Inside a viscometer head, one plate carries the rotor, the motor's pillars and the housing, and hangs from the stand's arm. Positions are in mm from the spindle's axis, forward negative.
- Bearing housing: 17.98 mm spigot on the axis.
- Four pillars at (±28, ±24), with 4.98 mm spigots 5.5 long, screwed from below. They align the motor with the rotor; the whole stack may err by about 0.1 mm.
- Arm: rests on top, held by M4 screws at (0, 32) and (0, 46).
- Pivot cup, below: three M3 screws on a 15.5 mm radius at 30°, 150° and 270°, reaching 5 mm into the plate.
- Front shell: M3 screws from below at (±30, -57). Inside it is clear to -70.
- Back shell: floor opening 74.3 wide at -49 and 72.2 wide at its end, 51.8. The plate closes it.
- A removable guard, 50 mm across, stops against the underside.
- Head's weight: 16 N.
- 1,500 a year.

The motor's line with the rotor depends on five holes in this plate: the 18 mm seat and the four 5 mm pillar holes. The outline is laser cut from 6061-T6 sheet. These holes are then milled and reamed in one set-up, because a laser edge is neither round nor square enough to locate a shaft.

Strength does not set the thickness. Behind the rotor the weight bends the plate with 16 × 32 = 512 N mm, on about 405 mm³, or 1.3 MPa. I take 6 mm because the pillar spigots need 5.5 mm of hole, and because the cup's screws can then hold in 5 mm of thread without coming out on top.

The sides taper by 0.6° each towards the rear, like the shell's opening, so the gap stays at about 0.3 mm all along. The front edge runs on to 64 mm, under cover of the front shell, to reach that shell's two screws.

The M3 threads are cut in the plate itself, so cup and front shell need no nuts. The underside stays flat around the axis for the guard.

CAD program (FreeCAD, mm):

```python
"""Base plate."""

import math

import FreeCAD as App
import Part
from FreeCAD import Vector

CLEAR = {2: 2.4, 2.5: 2.9, 3: 3.4, 4: 4.5, 6: 6.6}
CHIN_SCREWS = [(-30, -57), (30, -57)]
PLATE_T = 6
PLATE_W = 74
PLATE_Y = (-64, 51.5)
PLATE_TAPER = 0.6
PILLARS = [(x, y) for x in (-28, 28) for y in (-24, 24)]
SPIGOT_D = 5
ARM_SCREWS = (32, 46)
HOUSING_SEAT = 18
CUP_SCREW_R = 15.5
CUP_SCREWS = [
    (CUP_SCREW_R * math.cos(math.radians(a)), CUP_SCREW_R * math.sin(math.radians(a)))
    for a in (30, 150, 270)
]


def holes(places, d):
    return [Part.makeCylinder(d / 2, PLATE_T + 2, Vector(x, y, -1)) for x, y in places]


def plate_outline():
    y0, y1 = PLATE_Y
    low = PLATE_W / 2
    high = low - (y1 - y0) * math.tan(math.radians(PLATE_TAPER))
    points = [Vector(-low, y0, 0), Vector(low, y0, 0), Vector(high, y1, 0), Vector(-high, y1, 0)]
    return Part.Face(Part.makePolygon(points + points[:1]))


base_plate = plate_outline().extrude(Vector(0, 0, PLATE_T))
corners = [e for e in base_plate.Edges if e.BoundBox.ZLength > PLATE_T / 2]
base_plate = base_plate.makeFillet(2, corners)
base_plate = base_plate.cut(
    holes([(0, 0)], HOUSING_SEAT)
    + holes(PILLARS, SPIGOT_D)
    + holes([(0, y) for y in ARM_SCREWS], CLEAR[4])
    + holes(CHIN_SCREWS + CUP_SCREWS, 3)
)

result = base_plate
Part.show(result)
```
